Where two links of a robot's wrist meet, six countersunk screw heads in a collar must be hidden, yet stay within reach for service without tools. The cover sits in a seat 73 mm across that runs from a shoulder to the back of a loose plastic slide ring, 11 mm away; it should push that ring lightly against the neighbouring link, which turns at up to 180° a second, so that the gap between them stays shut. The links are 76 mm across, get splashed and wiped, and 240 covers are needed a year.

A stretched elastic ring needs no fastener and rolls off by hand, which is what the screws under it ask for. Silicone stays supple and wipes clean. A plain ring needs no mould: it is cut to length from sleeving.

The bore is 71.5 mm. On the 73 mm seat it stretches by 2 %, enough to grip and little enough to pull on by hand. The wall is 2.75 mm, so the fitted band is about 78.4 mm across and stands 1.2 mm proud of the links.

The length is 11.2 mm for an 11 mm space. Stretching shortens the band by about 0.1 mm, and the remaining 0.1 mm presses the slide ring forward. That is a small margin, so the cut length matters more than the diameters. A band cut 0.2 mm short would leave the ring 0.1 mm loose, so the sleeving is cut on a mandrel in a lathe, to between 11.2 and 11.4 mm; the band then presses by 0.1 to 0.3 mm.

CAD program (CadQuery, mm):

```python
"""Small band, as cut, before it is stretched.

z = 0 is the end face of the collar; the seat's shoulder lies at z = -12, and the back of the slide ring at z = -1.
"""

import cadquery as cq

band, band_d, band_bore = 12, 77, 71.5
JOINT_GAP = 0.5  # between a housing and the link that it turns
SLIDE_RING_T = 1.5
BAND_PRESS = 0.2

result = (
    cq.Workplane("XY", origin=(0, 0, -band))
    .circle(band_d / 2)
    .circle(band_bore / 2)
    .extrude(band + JOINT_GAP - SLIDE_RING_T + BAND_PRESS)
)
```
